- Ties a lift-out tailgate to the bin's rim at each top corner. It centres the gate as it drops in and stops the bin's side from spreading under load.
- Datum: centre line of the bin; top face of the rim.
- The gate's top flange is level with the rim and takes M5 screws at 355 and 380 mm from the centre line.
- The rim is 1.2 mm sheet. It has a slot centred at 420 mm, 26 mm long fore and aft and 11 mm wide.
- The gate can sit 1 mm forward or back of its middle place.
- It must drop in and lift out by hand, with gloves and bare hands near its edges.
- Outdoors. Two per trailer, 6,000 a year.

To hold the side it has to hook behind the rim, and to come out by hand it can't be screwed there. So this is a flat plate screwed to the gate, with its outer end bent down through the rim's slot.

The hook reaches 20 mm down and leans 9.5 degrees outward. Its tip enters near the slot's middle, and as the gate drops the hook closes up to the slot's inner edge. With one plate on each side, that centres the gate. If the side tries to spread, the same edge pulls on the hook.

It is 22 mm wide, which leaves 2 mm at each end of the slot, more than the gate's 1 mm of play.

The material is 2 mm DC01, laser cut and bent once on the brake. Corners are rounded to 3 mm and the plate is tumbled for the hands' sake. Zinc plating covers it, edges included.

The model, in CadQuery:

```python
"""Corner plate. Its hook leans outward, so that it centres the gate as it goes down."""

from math import atan2, cos, radians, sin, tan
import cadquery as cq

M5_HOLE = 5.5
LEAN = 10
RIM_SLOT_Y = 420
PLATE_T, PLATE_W, PLATE_Y, PLATE_HOOK, PLATE_CORNER = 2, 22, 344, 20, 3  # corner plates, above the rim
PLATE_SCREW_Y = (355, 380)

# The middle line of the sheet bends at bend_y and ends at (RIM_SLOT_Y, -PLATE_HOOK)
bend_y = RIM_SLOT_Y - PLATE_HOOK * tan(radians(LEAN))
hook_angle = atan2(RIM_SLOT_Y - bend_y, PLATE_HOOK + PLATE_T / 2)  # from the vertical
dy, dz = PLATE_T / 2 * cos(hook_angle), PLATE_T / 2 * sin(hook_angle)
miter = PLATE_T / 2 * (1 - sin(hook_angle)) / cos(hook_angle)

plate = (
    cq.Workplane("YZ")
    .polyline([
        (PLATE_Y, 0),
        (bend_y - miter, 0),
        (RIM_SLOT_Y - dy, -PLATE_HOOK - dz),
        (RIM_SLOT_Y + dy, -PLATE_HOOK + dz),
        (bend_y + miter, PLATE_T),
        (PLATE_Y, PLATE_T),
    ])
    .close()
    .extrude(PLATE_W / 2, both=True)
)

# Bend: inside radius PLATE_T, outside radius one thickness more
plate = plate.edges(cq.selectors.NearestToPointSelector((0, bend_y - miter, 0))).fillet(PLATE_T)
plate = plate.edges(cq.selectors.NearestToPointSelector((0, bend_y + miter, PLATE_T))).fillet(2 * PLATE_T)

# Corners at both ends of the sheet
plate = (
    plate.edges()
    .filter(lambda e: e.geomType() == "LINE" and abs(e.Length() - PLATE_T) < 1e-4)
    .fillet(PLATE_CORNER)
)

screws = (
    cq.Workplane("XY")
    .pushPoints([(0, y) for y in PLATE_SCREW_Y])
    .circle(M5_HOLE / 2)
    .extrude(PLATE_T)
)

result = plate.cut(screws)
```
